This board closes the base of a clockwork figure of about 2 kg. It keeps the foot of a thin sheet wall in shape, and comes off whenever the works need service. Heights are from the table, places from the middle of the base.

- The wall's inside is 195.4 mm square with corners of 55.7 mm radius. Its lower edge lies 1 mm above the table.
- Four beech posts of 14 mm diameter end on the board's upper face, at (±85, ±38). Each has a pilot hole 2.2 mm wide and 18 mm deep in its end.
- The posts bring the figure's weight down, about 5 N each.
- The brass plates of the works hang to 4 mm above the table.
- Nothing may scratch the furniture beneath.
- A clockmaker opens and closes it with ordinary tools. 100 a year.

The plates leave 4 mm, so I take 3 mm plywood, which keeps 1 mm clear. The weight passes straight from post to table and hardly bends the board.

The outline is 195 mm square with corners of 55.5 mm. That leaves 0.2 mm to the wall on each side: close enough to hold the thin sheet to its shape, loose enough to lift out. Laser cutting gives that outline without a tool.

Four holes of 3.4 mm lie over the posts. They are countersunk at 90° to 7 mm from below, which sinks the 6 mm heads of 3 × 16 wood screws by 0.5 mm. A countersink of 6.1 mm sinks them by only 0.05 mm: cut 0.1 mm too shallow, it leaves a steel head standing on the table, right under a post, where it can scratch. Each screw has 13.5 mm left to hold in its post. There are no other openings, which keeps dust out.

The model, in FreeCAD:

```python
"""Bottom, drawn upside down: the posts stand on the face at z = 0, and the countersunk face at z = 3 lies on the table."""

import FreeCAD as App
import Part
from FreeCAD import Vector

BASE_HALF, BASE_R, WALL_T = 98, 56, 0.3
DECK_HALF = BASE_HALF - WALL_T
BOTTOM_T = 3
POST_AT = (85, 38)
WOOD_SINK = 7  # sinks the 6 mm screw heads 0.5 mm, clear of the table


def flat(outline, t, holes=()):
    """A flat piece of that outline, with round holes (place, diameter)."""
    piece = outline.extrude(Vector(0, 0, t))
    for (x, y), d in holes:
        piece = piece.cut(Part.makeCylinder(d / 2, t, Vector(x, y, 0)))
    return piece


POSTS = [(sx * POST_AT[0], sy * POST_AT[1]) for sx in (1, -1) for sy in (1, -1)]
POST_SINKS = [(at, WOOD_SINK) for at in POSTS]


def board_outline(half):
    r = BASE_R + half - BASE_HALF
    c = half - r
    up = Vector(0, 0, 1)
    return Part.Face(Part.Wire([
        Part.makeCircle(r, Vector(c, c, 0), up, 0, 90),
        Part.makeLine(Vector(c, half, 0), Vector(-c, half, 0)),
        Part.makeCircle(r, Vector(-c, c, 0), up, 90, 180),
        Part.makeLine(Vector(-half, c, 0), Vector(-half, -c, 0)),
        Part.makeCircle(r, Vector(-c, -c, 0), up, 180, 270),
        Part.makeLine(Vector(-c, -half, 0), Vector(c, -half, 0)),
        Part.makeCircle(r, Vector(c, -c, 0), up, 270, 360),
        Part.makeLine(Vector(half, -c, 0), Vector(half, c, 0)),
    ]))


half = DECK_HALF - 0.2
t = BOTTOM_T
holes = [(at, 2 * 1.7) for at in POSTS]

piece = flat(board_outline(half), t, holes)
for (x, y), d in POST_SINKS:
    sink = d / 2 - 1.7
    piece = piece.cut(Part.makeCone(1.7, d / 2, sink, Vector(x, y, t - sink)))

result = piece
Part.show(result)
```
